A drone's spray tank hangs between four legs. One bracket on each leg carries a quarter of it.

- The leg is a plain laminate tube of 25 mm diameter, leaning 19° from upright, with its top toward the tank. It must not be drilled.
- An upright M5 screw passes down through the bracket into a hexagonal spacer, 8 mm across flats. Its axis is 28.4 mm from the leg's axis toward the tank, measured level at the bracket's height. Screw head and spacer need level seats.
- The tank's wall is 14 mm beyond the screw's axis. The recess it forms extends 25 mm to either side of the screw.
- Load: 240 N on four brackets, doubled at a hard landing, so 120 N down on each.
- The height on the leg is set at assembly.
- 8,000 a year, exposed to pesticide.

Since the leg can't be drilled and the height is adjusted, the bracket is a band that pinches the tube. I laser-cut it from 10 mm plate of 6061-T6; bore, slit and eye are then milled, and it is anodised.

The band is bored to 25.1 mm and is about 2 mm thick. A 1.6 mm slit runs through an ear on the side away from the tank, and one M3 screw closes it. With 1 kN in the screw and a friction of 0.15, it holds about 2 x 0.15 x 1,000 = 300 N along the leg, against 113 N.

A tapered arm leads to the eye. The plate lies square to the leg, so it is tilted by 19°; the eye's two faces are milled level, 7 mm apart, and screw and spacer seat flat. The eye's radius is only 5.5 mm, which keeps it, tilt included, about 7 mm off the tank's wall.

The model, in FreeCAD:

```python
"""Tank bracket. Z runs up the leaning leg's axis, from the plate's lower face; the tank lies toward -x."""

import math
import FreeCAD as App
import Part
from FreeCAD import Vector

CLEAR = {3: 3.4, 4: 4.5, 5: 5.5}
LEG_D = 25
SKID_X = 277
SKID_Z = 20
LEG_LEAN = 19
LEG_SEAT = LEG_D + 0.1
BRACKET_T, BRACKET_WALL, BRACKET_EAR, BRACKET_JAWS, BRACKET_SLIT, PINCH_X = 10, 2, 22.5, 11, 1.6, 18
EYE_R, EYE_T, EYE_FLARE, EYE_SEAT, EYE_BLEND, HANGER_POST = 5.5, 7, 12, 5, 2.5, 12  # the arm tapers to an eye with level faces, over a spacer
LEDGE_Z = 243
HANGER_X = 166
HANGER_FLANGE = (16, 1.5)


def sin(degrees):
    return math.sin(math.radians(degrees))


def cos(degrees):
    return math.cos(math.radians(degrees))


def polar(r, degrees):
    return Vector(r * cos(degrees), r * sin(degrees), 0)


def arc(centre, r, start, end):
    """An arc about a centre, between two angles in degrees."""
    return Part.Arc(*[centre + polar(r, a) for a in (start, (start + end) / 2, end)]).toShape()


def line(start, end):
    return Part.LineSegment(start, end).toShape()


FOOT_FACE = App.Rotation(Vector(0, 1, 0), LEG_LEAN)  # level, seen from the leaning leg
POST_Z = LEDGE_Z + HANGER_FLANGE[1]
EYE_Z = POST_Z + HANGER_POST + EYE_T / 2
BRACKET_ARM = (SKID_X - HANGER_X) * cos(LEG_LEAN) - (EYE_Z - SKID_Z) * sin(LEG_LEAN)
BRACKET_EYE = App.Placement(Vector(-BRACKET_ARM, 0, BRACKET_T / 2), FOOT_FACE) * App.Placement(Vector(0, 0, EYE_T / 2), App.Rotation())
BRACKET_PINCH = Vector(PINCH_X, -BRACKET_JAWS / 2, BRACKET_T / 2)


def bracket_blank():
    """A disc round the leg, with a pinch ear outward and a tapered arm toward the tank."""
    disc_r = LEG_D / 2 + BRACKET_WALL
    ear_r, arm_r = 1.5, BRACKET_T / 2  # fillets
    jaw = BRACKET_JAWS / 2
    normal = 90 + EYE_FLARE  # of the arm's flank
    flank = EYE_R + BRACKET_ARM * sin(EYE_FLARE)  # its distance from the leg's axis
    ear_angle = math.degrees(math.asin((jaw + ear_r) / (disc_r + ear_r)))
    arm_angle = normal + math.degrees(math.acos((flank + arm_r) / (disc_r + arm_r)))
    eye = Vector(-BRACKET_ARM, 0, 0)

    def half(side):
        """One side's edges, from the ear's end to the eye."""
        corner = Vector(BRACKET_EAR - ear_r, side * (jaw - ear_r), 0)
        ear_root = polar(disc_r + ear_r, side * ear_angle)
        arm_root = polar(disc_r + arm_r, side * arm_angle)
        return [
            arc(corner, ear_r, 0, side * 90),
            line(Vector(corner.x, side * jaw, 0), Vector(ear_root.x, side * jaw, 0)),
            arc(ear_root, ear_r, side * 270, side * (180 + ear_angle)),
            arc(Vector(0, 0, 0), disc_r, side * ear_angle, side * arm_angle),
            arc(arm_root, arm_r, side * (180 + arm_angle), side * (180 + normal)),
            line(arm_root + polar(arm_r, side * (180 + normal)), eye + polar(EYE_R, side * normal)),
        ]

    eye_end = arc(eye, EYE_R, normal, 360 - normal)
    ear_end = line(Vector(BRACKET_EAR, ear_r - jaw, 0), Vector(BRACKET_EAR, jaw - ear_r, 0))
    return Part.Face(Part.Wire(half(1) + [eye_end] + half(-1)[::-1] + [ear_end]))


piece = bracket_blank().extrude(Vector(0, 0, BRACKET_T))
piece = piece.cut(Part.makeCylinder(LEG_SEAT / 2, BRACKET_T))
piece = piece.cut(Part.makeBox(2 * BRACKET_EAR, BRACKET_SLIT, BRACKET_T, Vector(0, -BRACKET_SLIT / 2, 0)))

# level lower face of the eye
under = Part.makeBox(2 * LEG_D, 2 * LEG_D, LEG_D, Vector(-LEG_D, -LEG_D, -EYE_T - LEG_D))
piece = piece.cut(under.transformed(BRACKET_EYE.toMatrix()))

# seat of the hanger screw
seat = Part.makeBox(4 * EYE_R, 2 * LEG_D, BRACKET_T, Vector(EYE_SEAT + EYE_BLEND - 4 * EYE_R, -LEG_D, 0))
seat = seat.makeFillet(EYE_BLEND, [e for e in seat.Edges if e.BoundBox.YLength > LEG_D])
piece = piece.cut(seat.transformed(BRACKET_EYE.toMatrix()))

# hanger screw, then pinch screw; a thread is drawn at its major diameter
hanger_bore = Part.makeCylinder(CLEAR[5] / 2, EYE_T + 1, Vector(0, 0, 0.1), Vector(0, 0, -1))
piece = piece.cut(hanger_bore.transformed(BRACKET_EYE.toMatrix()))
piece = piece.cut(Part.makeCylinder(3 / 2, BRACKET_JAWS + 2, BRACKET_PINCH, Vector(0, 1, 0)))
piece = piece.cut(Part.makeCylinder(CLEAR[3] / 2, (BRACKET_JAWS - BRACKET_SLIT) / 2 + 0.1, BRACKET_PINCH, Vector(0, 1, 0)))

result = piece.removeSplitter()
Part.show(result)
```
